Two batteries of 1.9 kg slide into a drone from the tail, each on a pair of runners. Please design one runner that serves all four places; we need 800 a year.

y runs toward the tail, and heights are above the floor plate. The battery's underside is at 11.5, from y -82 to beyond the tail. M3 screws come up through the 3 mm floor at y -72 and 84. A cross-member 6 high lies on the floor from y -23 to 23 and must pass underneath.

The inner runners carry a latch on an M3 pivot screw at y 55, height 7.5. The outer ones hold an M3 post at y 91.5, height 6.5. The body's tail wall has its inner face at y 111.3 and is held by an M3 screw at height 5. A hard landing presses with 3 times the battery's weight.

One flat outline and a few straight holes do the whole job, so the runner is laser-cut from 6 mm 6061 plate and then drilled and tapped in a jig. Six millimetres is enough for M3 threads in the edge. Both cross holes are in every piece, so one part fits inside and outside.

An arch 7 high clears the cross-member by 1 mm. The runner keeps solid feet at the floor screws and under the latch's pivot, plus a narrow foot at y -30.

Over the longest arch 4.5 mm of height remains, spanning 75 mm. A landing puts about 28 N on a runner. Even if that all fell in the middle, 28 x 75/4 over 20 mm³ gives 26 MPa.

The tail end stops at y 111.2, against the wall, with a threaded hole in its end. Its top slopes down by 2 mm over the last 6, to lead the battery in.

CAD program (build123d, mm):

```python
"""Battery rail. x is the fuselage's y, y the height above the bottom deck; the leg bridge passes under an arch, and the hull is screwed to its end."""

from build123d import *

BELLY_Z = 296
SIDE_SCREW_Y, SIDE_SCREW_Z = 91.5, 305.5  # low enough for its post to pass under the pack
DECK_T = 3
EDGE_THREAD = 10
FLOOR_Z = BELLY_Z + DECK_T
PACK_Z = 343.5
PACK_H = 66
RAIL_T = 6
RAIL_SCREWS_Y = (-72, 84)
RAIL_ARCH = 7
RAIL_END_Y = 111.2
TAIL_SCREW_Z = 304
LATCH_Y = 55
LATCH_Z = 306.5
UP = (Align.CENTER, Align.CENTER, Align.MIN)
CUT = Mode.SUBTRACT
X = Vector(1, 0, 0)
Y = Vector(0, 1, 0)


def outline(*corners):
    """A closed outline through the corners; a third number rounds that corner."""
    flat = [tuple(c[:2]) for c in corners]
    turn = sum(a[0] * b[1] - a[1] * b[0] for a, b in zip(flat, flat[1:] + flat[:1]))
    with BuildSketch(mode=Mode.PRIVATE) as sketch:
        Polygon(*(flat if turn > 0 else flat[::-1]), align=None)
        for x, y, *radius in corners:
            if radius and radius[0]:
                fillet(sketch.vertices().sort_by_distance((x, y, 0))[0], radius[0])
    return sketch.sketch


def raised(sketch, low, high, mode=Mode.ADD, plane=Plane.XY):
    """Extrudes the sketch from low to high along the plane's normal."""
    extrude(plane.offset(low) * sketch, high - low, dir=plane.z_dir, mode=mode)


def rounds(spots, d, low, high, mode=Mode.ADD, plane=Plane.XY):
    """Round bosses, or holes with CUT, from low to high along the plane's normal."""
    with Locations(*[plane.location * Pos(x, y, low) for x, y in spots]):
        Cylinder(d / 2, high - low, align=UP, mode=mode)


SIDE = Plane.YZ  # sketch x is y, sketch y is z, the normal is +x
FOOT_EDGE = Plane((0, 0, 0), X, Y)  # on an upright plate's lower edge; a sketch's y is the plate's -z
RAIL_HOLES = [(LATCH_Y, LATCH_Z - FLOOR_Z), (SIDE_SCREW_Y, SIDE_SCREW_Z - FLOOR_Z)]  # for the latch's pivot on an inner rail, and the hull's post on an outer one

h, (a, b), arch = PACK_Z - PACK_H / 2 - FLOOR_Z, RAIL_SCREWS_Y, RAIL_ARCH
with BuildPart() as rail:
    raised(outline((-82, 0), (a + 7, 0), (a + 12, arch, 3), (-36, arch, 3), (-33, 0), (-27, 0), (-25, arch, 2), (LATCH_Y - 10, arch, 3), (LATCH_Y - 7, 0), (LATCH_Y + 7, 0),
                   (LATCH_Y + 10, arch, 3), (b - 12, arch, 3), (b - 7, 0), (RAIL_END_Y, 0), (RAIL_END_Y, h - 2), (RAIL_END_Y - 6, h), (-82, h)), 0, RAIL_T)
    rounds([(y, -RAIL_T / 2) for y in RAIL_SCREWS_Y], 3, 0, EDGE_THREAD, CUT, FOOT_EDGE)
    rounds([(TAIL_SCREW_Z - FLOOR_Z, RAIL_T / 2)], 3, RAIL_END_Y - EDGE_THREAD, RAIL_END_Y, CUT, SIDE)
    rounds(RAIL_HOLES, 3, 0, RAIL_T, CUT)

result = rail.part
```
